The whole weight of a loaded claw hangs on this part, about which the claw also turns. Heights are from the seat of the thrust bearing.

- Thrust ball bearing 25 × 42 × 11 mm, resting on this part from 0 to 11 mm.
- Above it, the claw's block with a plain bush of 25 mm bore, ending at 26.5 mm.
- Cross pin, 12 mm, at 46 mm. It passes through this part inside a fork whose slot is 17 mm wide, with its floor 17.5 mm above the pin.
- Below the seat there is a round recess, 68 mm wide and 13 mm deep.
- An 8 mm stop dowel on the claw stands in that recess, 28.5 mm from the axis. This part must meet it, so that the claw turns at least 150° each way and no further than one turn in all.
- Load 2.4 kN; a failure drops the load.
- Yearly quantity: 300.

Since a failure drops the load, no thread or nut carries it. The pin goes in from below and the claw rests on a solid head, 41 mm across and 12 mm high, which clears the 13 mm recess. Pin and head are turned in one piece from 42CrMo4.

The shank is 24.9 mm, to run in the 25 mm bush. Above the bush two flats leave an eye 16 mm thick for the 17 mm fork. Its 12.1 mm hole lies 11.5 mm below the tip, and the top corners, chamfered by 1 mm, then sweep 16.3 mm, which is 1.2 mm inside the fork's floor. Beside the hole the eye sees only about 14 MPa.

A radial hole in the head, 7.98 mm wide, takes a hardened 8 mm dowel as a press fit. A 28 mm dowel driven in by 16 mm reaches a radius of 32.5 mm and meets the claw's dowel at 28.5 mm. The claw turns 164° each way.

The model, in FreeCAD:

```python
"""Swivel pin. It goes in from below, so that the claw hangs on its solid head and on no thread; the eye at its tip hangs in the fork.

It is drawn upside down, with its head up: z = 0 is the seat of the thrust bearing, and heights above the seat run toward -z."""

import FreeCAD as App
import Part
from FreeCAD import Vector

LEAD_IN = 1
PIN_PLAY = 0.1
PRESS = 0.06
CARDAN_HOLE = 12.1
CLAW_H = 190
GRIP_L = 385
SWIVEL_H = 38
SWIVEL_ROOF = 14
SWIVEL_D = 25
SWIVEL_BUSH_D = 30
THRUST = (25, 42, 11)  # 51105
SWIVEL_HEAD_D, SWIVEL_HEAD_H, SWIVEL_EYE_T, SWIVEL_EYE_H, SWIVEL_EYE_AT = 41, 12, 16, 30.5, 19
DOWEL_D = 8
DOWEL_IN = 16
DOWEL_HOLE, DOWEL_HOLE_L = DOWEL_D - 0.02, DOWEL_IN + 1.5


def half_section(points):
    """Radius and height of a piece that is turned about z."""
    corners = [Vector(0, r, z) for r, z in points]
    return Part.Face(Part.makePolygon(corners + corners[:1]))


def head_points(d, h):
    """z = 0 is under the head."""
    return [(d / 2, 0), (d / 2, h - LEAD_IN), (d / 2 - LEAD_IN, h)]


def shank_points(d, length):
    return [(d / 2 - LEAD_IN, -length), (d / 2, LEAD_IN - length), (d / 2, 0)]


def headed_pin(points):
    section = half_section([(0, points[0][1]), *points, (0, points[-1][1])])
    return section.revolve(Vector(0, 0, 0), Vector(0, 0, 1), 360)


SWIVEL_BUSH = (SWIVEL_D, SWIVEL_BUSH_D, SWIVEL_ROOF - 1, 34, 1.5, PRESS)
SWIVEL_Z = CLAW_H + GRIP_L + SWIVEL_H
SWIVEL_SEAT_Z = SWIVEL_Z - SWIVEL_ROOF - THRUST[2]
SWIVEL_EYE_Z = SWIVEL_Z + SWIVEL_BUSH[4] + 0.5
SWIVEL_PIN_L = SWIVEL_EYE_Z + SWIVEL_EYE_H - SWIVEL_SEAT_Z
SWIVEL_POINTS = [*shank_points(SWIVEL_D - PIN_PLAY, SWIVEL_PIN_L), *head_points(SWIVEL_HEAD_D, SWIVEL_HEAD_H)]

pin = headed_pin(SWIVEL_POINTS)
for side in (1, -1):
    corner = Vector(-SWIVEL_D / 2, side * SWIVEL_EYE_T - SWIVEL_EYE_T / 2, -SWIVEL_PIN_L)
    pin = pin.cut(Part.makeBox(SWIVEL_D, SWIVEL_EYE_T, SWIVEL_EYE_H, corner))
pin = pin.cut(Part.makeCylinder(
    CARDAN_HOLE / 2, 2 * SWIVEL_EYE_T,
    Vector(0, -SWIVEL_EYE_T, SWIVEL_EYE_H - SWIVEL_EYE_AT - SWIVEL_PIN_L), Vector(0, 1, 0)))
pin = pin.cut(Part.makeCylinder(
    DOWEL_HOLE / 2, DOWEL_HOLE_L,
    Vector(SWIVEL_HEAD_D / 2, 0, SWIVEL_HEAD_H / 2), Vector(-1, 0, 0)))

result = pin.removeSplitter()
Part.show(result)
```
